A clockwork motor's mainspring, 25 × 0.4 mm, must be held at its outer end inside a brass barrel of 65 bore and 2 wall. The spring has a round eye of 5.8, the barrel a 3.00 reamed hole through its wall at mid-width, and at full wind the spring pulls with 1.3 N m, or 40 N along the wall. From the bore's surface nothing should reach more than 2 mm inward, as the next coils lie only 0.4 in when the spring has run down and must bow over it, nor stand proud outside; 60 a year, oiled and closed in for decades.

The eye has to drop over the hook and then stay caught, which calls for a head. I turn a stepped pin in C45.

The head is 5.6 across, so the 5.8 eye passes over it. Under it a neck of 3.8 leaves a gap of 0.6 for the 0.4 spring. Once the spring pulls, the eye shifts against the neck and the head overhangs its edge by 0.9.

The neck's shoulder seats on the bore. Below it a 3.03 shank is pressed into the 3.00 hole. It is 2.0 long with a tapered lead, and ends just inside the barrel's outer face. The head reaches only 1.2 inward. That is still 0.8 above the outer coil, so the next coils bow over the head when the spring has run down.

Shear in the shank is 40 / 7.1 = 6 MPa. The spring bears on the neck with 40 / (0.4 × 3.8) = 26 MPa. Both are low for this steel.

CAD program (build123d, mm):

```python
"""Barrel hook."""

import math
from build123d import *

HOOK_D = 3
HOOK_NECK = 1.9
HOOK_HEAD = 2.8
BARREL_HOOK = [(0, -1.1), (HOOK_HEAD, -1.1), (HOOK_HEAD, -0.6), (HOOK_NECK, -0.6), (HOOK_NECK, 0), (HOOK_D / 2 + 0.015, 0),
               (HOOK_D / 2 + 0.015, 1.8), (1.3, 2), (0, 2)]


def course(points, radii, closed=False):
    """Lines through the points, with the corners rounded."""
    points, bends = [Vector(*p) for p in points], []
    for k, (p, r) in enumerate(zip(points, radii)):
        if not r:
            bends.append((p, None, p))
            continue
        a, b = (points[k - 1] - p).normalized(), (points[(k + 1) % len(points)] - p).normalized()
        half = math.acos(a.dot(b)) / 2
        bends.append((p + a * (r / math.tan(half)), p + (a + b).normalized() * (r / math.sin(half) - r), p + b * (r / math.tan(half))))
    edges = []
    for k, (start, middle, end) in enumerate(bends):
        if middle is not None:
            edges.append(Edge.make_three_point_arc(start, middle, end))
        following = bends[(k + 1) % len(bends)][0]
        if (closed or k + 1 < len(bends)) and (following - end).length > 1e-6:
            edges.append(Edge.make_line(end, following))
    return Wire(edges)


def upward(wire):
    face = Face(wire)
    return face if face.normal_at().Z > 0 else -face


def outline(points):
    """A sketch from corners (x, y) or (x, y, radius)."""
    return upward(course([p[:2] for p in points], [p[2] if len(p) > 2 else 0 for p in points], closed=True))


def turn_profile(points):
    """Revolves corners (radius, z) about Z."""
    revolve(Plane.XZ * outline(points), Axis.Z)


points = BARREL_HOOK

with BuildPart() as piece:
    turn_profile(points)

result = piece.part
```
